Behind each drain of a pool cleaner a fine cloth, 0.5 mm thick with 180 micron openings, has to stay flat so that water leaves and dirt doesn't; 100,000 of these screens are needed a year. Taking heights from the pool floor, the drain's windows cover a field 26.2 mm wide from 16.5 to 45 mm. Two rubber nipples, 2.8 mm thick, come through the 3 mm wall at 49 mm, 9.3 mm either side of the middle, and grip a stack of 5.5 mm. The tray's floor is at 13 mm, a kerb 2.5 mm from the wall rises to 16 mm, and the main filter lies above 56 mm. The water is chlorinated.

Loose cloth would sag into the windows or let dirt past its edge, so I mould a frame onto it. Polypropylene bears chlorine and is cheap.

Nipples and kerb settle the thickness: 5.5 mm less the 3 mm wall leaves 2.5 mm. The cloth lies in the middle with 1 mm of plastic on either face, and stops 1 mm short of the frame's edge, so the melt closes round it.

The frame is 34 mm wide and stands from 13.2 to 54.5 mm, just clear of the tray's floor and under the filter. Its opening is as wide as the windows' field and runs from 17 to 45 mm. The bottom bar is 3.8 mm high, so the kerb holds the foot without covering any cloth. Two 3 mm holes take the nipples, and the same holes hang the cloth on pins in the mould, so the screen needs no fastener of its own.

CAD program (CadQuery, mm):

```python
"""Drain screen. A frame moulded onto the cloth; y is the height above the floor"""

import cadquery as cq

WALL = 3
BELLY_Z = 10
DRAIN_Z0, DRAIN_Z1, DRAIN_PITCH, DRAIN_W, NIPPLE_Z, NIPPLE_D = 16.5, 45, 9.3, 7.6, 49, 3
SCREEN_W = 34
SCREEN_T = 2.5
MESH_T = 0.5

NIPPLES = [(-DRAIN_PITCH, NIPPLE_Z), (DRAIN_PITCH, NIPPLE_Z)]


def plate(half, y0, y1, r, thickness, z=0):
    return (
        cq.Workplane("XY", origin=(0, y0, z))
        .box(2 * half, y1 - y0, thickness, centered=(True, False, False))
        .edges("|Z")
        .fillet(r)
    )


def screen_plate(thickness, inset=0, z=0):
    return plate(SCREEN_W / 2 - inset, BELLY_Z + WALL + 0.2 + inset, NIPPLE_Z + 5.5 - inset, 2 - inset, thickness, z)


def drain_cloth():
    """The filter's cloth of 180 microns, which keeps the dirt in while the water runs out; it is drawn as a plain sheet"""
    return screen_plate(MESH_T, inset=1, z=(SCREEN_T - MESH_T) / 2)


half = DRAIN_PITCH + DRAIN_W / 2
nipple_holes = cq.Workplane("XY").pushPoints(NIPPLES).circle(NIPPLE_D / 2).extrude(SCREEN_T)
screen = (
    screen_plate(SCREEN_T)
    .cut(plate(half, DRAIN_Z0 + 0.5, DRAIN_Z1, 1, SCREEN_T))
    .cut(nipple_holes)
    .cut(drain_cloth())
)

result = screen
```
